Design the removable sill behind the battery of a mobile robot, 500 a year. With it off, the 15 kg battery slides out to the rear over the floor plate, on which the sill lies. Distances run rearward from the axle, and sideways from the centre line. The battery ends at 425. Two upright steel stops, 5 mm thick and spanning 62 to 96 on each side, stand on the sill with their front faces at 427. An insulating charging block, 110 wide, covers 427 to 442 and has M5 threads in its underside at 434.5, 46 to each side. The sill also carries a steel bumper rail, whose inner face is an arc of radius 725 with its rearmost point at 453. The floor can take threads anywhere behind 427. Indoor use, with bumps from behind.

Everything here stands on one level, so the sill is a flat plate: 5 mm S235, laser cut and powder coated. It is 280 wide and 26 deep in the middle, and its rear edge follows the rail's arc so that the rail can be welded along it.

Its front edge lies at 427, in line with the stops and 2 mm behind the battery. Each stop has a tab that stands in a notch in this edge, 20.2 wide and 5.1 deep, which places it for welding.

Four M6 screws hold the sill to the floor, at 440 and 434 rearward and 76 and 124 to each side. Their 6.6 mm holes leave some play to line the rail up. The charging block is screwed from below, so those two holes are countersunk underneath and the plate still lies flat.

The part in build123d (millimetres):

```python
"""Tail plate. Carries the rear bumper rail, the battery's stops and the charge block; with it off, the battery slides out.

x runs forward from the axle, so distances to the rear are negative here; the underside lies on z = 0.
"""

import math
from build123d import *

SKIRT_T = 3
NOSE_X, HALF_WIDTH = 456, 321  # half the length and width of the robot's outline, at the rail's outer face
NOSE_R, CORNER_R = 740, 125
THIN = 5
ROLL_FLAT = 4
TAB_L, SLOT_PLAY = 20, 0.2  # every upright stands in slots of its floor for welding
BATTERY_STOP_YS = (62, 96)
CONTACT_X = -442
CHARGE_BLOCK = (15, 110, 65)
TAIL_X, TAIL_Y, TAIL_SCREWS = CONTACT_X + CHARGE_BLOCK[0], 140, [(-440, 76), (-434, 124)]


def polar(radius, degrees):
    return radius * math.cos(math.radians(degrees)), radius * math.sin(math.radians(degrees))


def tan(degrees):
    return math.tan(math.radians(degrees))


def both(points):
    """Points of the left half, then their mirror images in return."""
    return [*points, *[(x, -y) for x, y in reversed(points)]]


def plan_arcs(nose, half_width, end_r, corner_r, flat=0.0):
    """Where the side's straight ends, the angle from the nose to the corner's arc, and the radius of the end."""
    turn = math.degrees(math.asin((half_width - corner_r) / (end_r - corner_r)))
    end_r -= flat / tan(turn)
    return nose - end_r + polar(end_r - corner_r, turn)[0] - polar(flat, turn)[1], turn, end_r


def arched_plan(nose, half_width, end_r, corner_r, inset=0.0, flat=0.0):
    """Straight sides, arched ends and round corners; a rolled strip needs a flat between two arcs."""
    side, turn, end_r = plan_arcs(nose, half_width, end_r, corner_r, flat)
    wide = half_width - inset
    corner = Vector(side, half_width - corner_r) + polar(corner_r - inset, turn)
    end = Vector(nose - end_r, 0) + polar(end_r - inset, turn)
    points = [(side, -wide), (corner.X, -corner.Y), (end.X, -end.Y), (end.X, end.Y), (corner.X, corner.Y), (side, wide)]
    points += [(-x, -y) for x, y in points]
    with BuildSketch() as plan:
        with BuildLine():
            for a, b, radius in zip(points, [*points[1:], points[0]], [corner_r, 0, end_r, 0, corner_r, 0] * 2):
                if radius:
                    RadiusArc(a, b, inset - radius)
                elif math.dist(a, b) > 0.01:
                    Line(a, b)
        make_face()
    return plan.sketch


def body_plan(inset=0.0, flat=0.0):
    return arched_plan(NOSE_X, HALF_WIDTH, NOSE_R, CORNER_R, inset, flat)


def holes(places, d):
    """Round holes in the sketch that is open."""
    with Locations(*places):
        Circle(d / 2, mode=Mode.SUBTRACT)


def slots_across(x, ys):
    """For the tabs of a thin plate whose face toward the axle lies at x."""
    with Locations(*[(x + math.copysign(THIN / 2, x), y) for y in ys]):
        Rectangle(THIN + SLOT_PLAY, TAB_L + SLOT_PLAY, mode=Mode.SUBTRACT)


CHARGE_SCREWS = [(CONTACT_X + CHARGE_BLOCK[0] / 2, y) for y in (46, -46)]

with BuildPart() as part:
    with BuildSketch():
        add(body_plan(SKIRT_T, ROLL_FLAT))
        with Locations((TAIL_X, 0)):
            Rectangle(60, 2 * TAIL_Y, align=(Align.MAX, Align.CENTER), mode=Mode.INTERSECT)
        slots_across(TAIL_X, [side * sum(BATTERY_STOP_YS) / 2 for side in (1, -1)])
        holes(both(TAIL_SCREWS), 6.6)
    extrude(amount=THIN, dir=(0, 0, 1))
    with Locations(*[Pos(*p) * Rot(180, 0, 0) for p in CHARGE_SCREWS]):
        CounterSinkHole(5.5 / 2, 11.2 / 2, counter_sink_angle=90)

result = part.part
```
